Five charge lights shine out through the steel lid of a sealed lithium battery module, and their holes have to be closed against hose water (IP66) without dimming them. The holes are 5 mm wide and 20 mm apart in one line; in the same line, 60 mm to either side of the middle light, the ends of two 4.2 mm posts lie flush in the lid's outer face and may leak too. A light guide leaves 1.39 mm free in front of the lid, and a button's head begins 92 mm to the right of the middle light; inside pressure can reach 10 kPa, and 40,000 pieces are needed a year.

One clear sheet over all seven holes does the work of seven plugs. It is self-adhesive polycarbonate film, cut on a steel-rule die, and has no holes of its own.

The adhesive is the seal, so its width decides the size. At 140 x 20 mm the film keeps 7.5 mm of bond above and below the lights and 7.9 mm beyond the posts. Its right end stays 22 mm clear of the button's head.

A thickness of 0.5 mm leaves 0.9 mm of air to the light guide, which therefore does not rub on it or lift it. The guide is stuck to the back of a thin front panel, and a hand that leans on the panel can close this gap; the guide then only presses the film onto the lid. Pressure hardly loads the bond: 0.01 N/mm² on a 5 mm hole is 0.2 N. The corners are rounded by 2 mm, as a sharp corner is where a film starts to peel. The grade is flame-retardant (V0), because the film closes openings into a room full of lithium cells.

The model, in CadQuery:

```python
"""Light window. A clear self-adhesive overlay seals the lid's holes for the lights and their posts"""

import cadquery as cq

FILM = 0.5
CORNER_R = 2  # the film's four corners
LIGHT_WINDOW = (140, 20, FILM)


def flat_sheet(w, h, t, r=CORNER_R):
    return (
        cq.Workplane("XY")
        .rect(w, h)
        .extrude(t)
        .edges("|Z")
        .fillet(r)
    )


result = flat_sheet(*LIGHT_WINDOW)
```
